Please design the floor of a camera quadcopter. Datum: craft centre, x left, y rearward.

Four arms, 5 mm thick, lie on it. Each has M3 bolts at (±23, ±33) and (±9.1, ±23.2). An arm brings 23.5 N of lift, 110 mm outboard of its outer bolt. The inner bolts are M3 × 12 button heads, 5.7 mm across, entering from below; 9.5 mm above your top face their nuts end, and the bolts mustn't pass that.

M3 posts stand at (±15.2, -91.3) and (±15.2, 98.4). A video transmitter, 32 × 46 mm, sits at y = 68 on M2 screws in a 20 mm square and needs air from below; repeat that pattern at y = -61 for a spare bay. A key must reach four M3 screws above at (±15.25, ±15.25).

Your top face is 7 mm above the ground, and 2 mm screw heads hang below. Keep it light; we can't get carbon-fibre laminate. 1,000 a year.

The plate clamps the arm roots: 23.5 × 110 / 17 gives 152 N at each inner bolt, and the outer one takes the lift as well, 152 + 23.5 = 175.5 N. That is modest, so weight decides, and I take 3 mm phenolic laminate, lighter than glass-epoxy or aluminium. It leaves 4 mm to the ground, or 2 mm under the hanging heads.

It is routed in one piece, 201.5 mm long. The outline is 62 mm wide at the outer arm bolts, so each sits 8 mm in from the edge, and 44 mm at the waist. A 12 mm inner bolt that ends flush with its nut has its head 12 - 9.5 = 2.5 mm below the plate's top, so each head sits in a recess 0.5 mm deep and 6.2 mm across. Without it the nut would lose its last 0.5 mm of thread.

A 13 mm wide window under the transmitter lets air in and stays clear of its M2 holes. The key holes are 4 mm, enough for the key but too small for a screw head to drop through.

CAD program (CadQuery, mm):

```python
"""Bottom plate."""

import math
import cadquery as cq

M2_CLEAR = 2.2
M3_CLEAR = 3.2
CORNERS = {"front left": (1, -1), "rear left": (1, 1), "rear right": (-1, 1), "front right": (-1, -1)}
MOTOR_X, MOTOR_Y = 112.7, 95.9
BOTTOM_T = 3
END_POST_X, NOSE_POST_Y, TAIL_POST_Y = 15.2, -91.3, 98.4
MID_POST_X, MID_POST_Y = 23, 33
STACK_PITCH = 30.5  # standard 30.5 mm M3 flight stack
BAY_PITCH, NOSE_BAY_Y, VTX_Y = 20, -61, 68  # standard 20 mm M2 pattern in both bays
KEY_HOLE_D = 4
BOLT_SEAT_D, BOLT_SEAT = 6.2, 0.5  # the inner arm bolts are sunk so that they end flush with their nuts
ROUTED_R = 1.1
WAIST = [(31, -36, 5), (31, -28, 5), (22, -15, 24), (22, 15, 24), (31, 28, 5), (31, 36, 5)]
BOTTOM_SIDE = [(8.5, -95.5, 2), (11, -97, 2), (18.3, -97, 4), (23.5, -46, 8), *WAIST, (24.5, 46, 8), (18.5, 104.5, 5)]
FLOOR_WINDOW = (48, [(6.5, 55), (6.5, 81)], 88)  # air for the transmitter
ARM_ANGLE = math.degrees(math.atan2(MOTOR_Y - MID_POST_Y, MOTOR_X - MID_POST_X))
ARM_BOLT_PITCH = 17
NUT_X = MID_POST_X - ARM_BOLT_PITCH * math.cos(math.radians(ARM_ANGLE))
NUT_Y = MID_POST_Y - ARM_BOLT_PITCH * math.sin(math.radians(ARM_ANGLE))


def bend(before, corner, after, radius):
    """Start, middle and end of the arc that rounds a corner."""
    back, on = (before - corner).normalized(), (after - corner).normalized()
    half = back.getAngle(on) / 2
    reach = radius / math.tan(half)
    return corner + back * reach, corner + (back + on).normalized() * (radius / math.sin(half) - radius), corner + on * reach


def outline(corners):
    """A closed profile through corners (x, y, radius)."""
    points = [cq.Vector(x, y) for x, y, _ in corners]
    arcs = [bend(points[k - 1], p, points[(k + 1) % len(points)], c[2]) for k, (p, c) in enumerate(zip(points, corners))]
    profile = cq.Workplane("XY").moveTo(arcs[-1][-1].x, arcs[-1][-1].y)
    for start, middle, end in arcs:
        profile = profile.lineTo(start.x, start.y).threePointArc((middle.x, middle.y), (end.x, end.y))
    return profile.close()


def both_sides(side):
    """The corners of a left side, and back along the right."""
    return side + [(-x, *rest) for x, *rest in reversed(side)]


def pair(x, y):
    return [(x, y), (-x, y)]


def four(x, y):
    return [(i * x, j * y) for i, j in CORNERS.values()]


def window(front, side, rear):
    corners = [(0, front), *side, (0, rear), *[(-x, y) for x, y in reversed(side)]]
    return outline([(*c, ROUTED_R) for c in corners])


END_POSTS = pair(END_POST_X, NOSE_POST_Y) + pair(END_POST_X, TAIL_POST_Y)
MID_POSTS, PRESS_NUTS, STACK_SCREWS = four(MID_POST_X, MID_POST_Y), four(NUT_X, NUT_Y), four(STACK_PITCH / 2, STACK_PITCH / 2)
VTX_SCREWS = [(x, VTX_Y + y) for x, y in four(BAY_PITCH / 2, BAY_PITCH / 2)]
NOSE_BAY_HOLES = [(x, NOSE_BAY_Y + y) for x, y in four(BAY_PITCH / 2, BAY_PITCH / 2)]

plate = (
    outline(both_sides(BOTTOM_SIDE))
    .extrude(BOTTOM_T)
    .cut(window(*FLOOR_WINDOW).extrude(BOTTOM_T))
)
plate = (
    plate.faces(">Z")
    .workplane(origin=(0, 0, 0))
    .tag("top")
    .pushPoints(END_POSTS + MID_POSTS + PRESS_NUTS)
    .hole(M3_CLEAR)
    .workplaneFromTagged("top")
    .pushPoints(VTX_SCREWS + NOSE_BAY_HOLES)
    .hole(M2_CLEAR)
    .workplaneFromTagged("top")
    .pushPoints(STACK_SCREWS)  # a key reaches the stack screws through these
    .hole(KEY_HOLE_D)
)
seats = cq.Workplane("XY").pushPoints(PRESS_NUTS).circle(BOLT_SEAT_D / 2).extrude(BOLT_SEAT)

result = plate.cut(seats)
```
